Please design the large window that closes the bottle end of a dye dispenser. People must see the bottles through it, and nobody may reach the arm behind.

It sits in an aluminium frame opening 1500 mm wide and 1091 mm high. All four members have a slot facing the opening, 8.2 mm wide and 12.5 mm deep. A sealing strip, 3.2 mm thick once squeezed, lies in the slot on one side of the window. The top member is fitted last, so the window can be lowered in from above.

It carries only its own weight and an occasional hand leaning on it. Expect splashes of dye, damp air and 15 to 35 °C. We build 20 machines a year with one window each.

At this size, growth governs. Acrylic expands about 47 millionths per kelvin more than aluminium, so a 1518 mm sheet gains 47e-6 x 1518 x 20 = 1.4 mm on its frame over the temperature range, and damp adds more. A sheet that filled its slots would bow.

The lower edge stands 12.3 mm deep in the bottom slot and carries the weight, about 10 kg. The two sides and the top enter by 9 mm only, leaving 3.5 mm free at each. The finished sheet is 1518 x 1112.3 mm.

The thickness is 5 mm, which with the 3.2 mm strip fills the 8.2 mm slot, so the pane doesn't rattle. Glass would weigh about twice as much and could break over the bottles. The shape is a plain laser-cut rectangle: the frame holds all four edges, so it needs no holes or screws.

CAD program (CadQuery, mm):

```python
"""End pane."""

import cadquery as cq

DEPTH = 1580
HEIGHT = 2040
CELL, WIDE = 40, 80  # slot-8 profile system: one cell, two cells
SLOT_DEPTH = 12.5
DECK_Z = 870
DECK_T = 3
ROOF_T = 2
RAIL_TOP = DECK_Z - DECK_T
EAVE_TOP = HEIGHT - ROOF_T
EAVE_LOW = EAVE_TOP - WIDE
SPAN = DEPTH - 2 * CELL
PANE_T = 5
PANE_BITE = SLOT_DEPTH - 0.2
FREE_BITE = SLOT_DEPTH - 3.5  # of a pane's edges that carry no weight: the acrylic grows with warmth and damp, and only its soft strip reaches deeper


def end_pane_outline(bite):
    half, top = SPAN / 2 + bite, EAVE_LOW - RAIL_TOP + bite
    return (
        cq.Workplane("XY")
        .polyline([(-half, -PANE_BITE), (half, -PANE_BITE), (half, top), (-half, top)])
        .close()
    )


result = end_pane_outline(FREE_BITE).extrude(PANE_T)
```
